- A low shelf on a robot stand for 20 kg of tools, which may all stand at its outer edge.
- It rests on one steel beam, 80 mm wide with 7 mm rounded edges. Datum: the beam's centre-line and the middle of its length.
- Three M6 threads in the beam's top, 12 mm from the centre-line toward the column, at −228, 0 and +228 mm along it.
- The column's face is 40 mm from the centre-line on that side. On the other side the shelf may reach 300 mm.
- Usable area at least 240 by 500 mm.
- Workshop air, scratches from tools. 1,000 are needed yearly.

Only one beam carries the shelf, so it is a cantilever. A flat sheet of 278 by 554 mm gives the area, stays 1 mm off the column and reaches 199 mm past the beam.

With 20 kg at the edge, 4 mm steel sees 196 N × 206 mm / 1477 mm³ = 27 MPa where the beam's flat top ends. The outer edge sinks 1.1 mm, as the 45 mm back to the screws bend too. At 2 mm it would bend eight times as far, 9 mm, or need folded edges. The flat sheet needs only one laser cut, and S235 is ample.

Three 6.6 mm holes match the beam's threads. The load pries about the beam's outer edge, with 206 mm of lever against 45 mm at the screws: 196 × 206 / 45 = 900 N, or 300 N a screw. The corners are rounded by 3 mm, and powder coating protects the sheet.

The part in CadQuery (millimetres):

```python
"""Shelf. Its underside lies on z = 0 and its edge at the column on x = 0, with the column toward +x; the beam's centre-line is at x = -39."""

import cadquery as cq

CLEAR = {2: 2.4, 2.5: 2.7, 3: 3.4, 4: 4.5, 5: 5.5, 6: 6.6, 8: 9, 10: 11, 12: 13.5}
SHELF, SHELF_SCREWS, SHELF_INSET = (278, 554, 4), (-228, 0, 228), 28


def make_shelf():
    return (
        cq.Workplane("XY")
        .box(*SHELF, centered=(True, True, False))
        .translate((-SHELF[0] / 2, 0, 0))
        .edges("|Z")
        .fillet(3)
        .faces(">Z")
        .workplane(origin=(0, 0, 0))
        .pushPoints([(1 - SHELF_INSET, y) for y in SHELF_SCREWS])
        .hole(CLEAR[6])
    )


result = make_shelf()
```
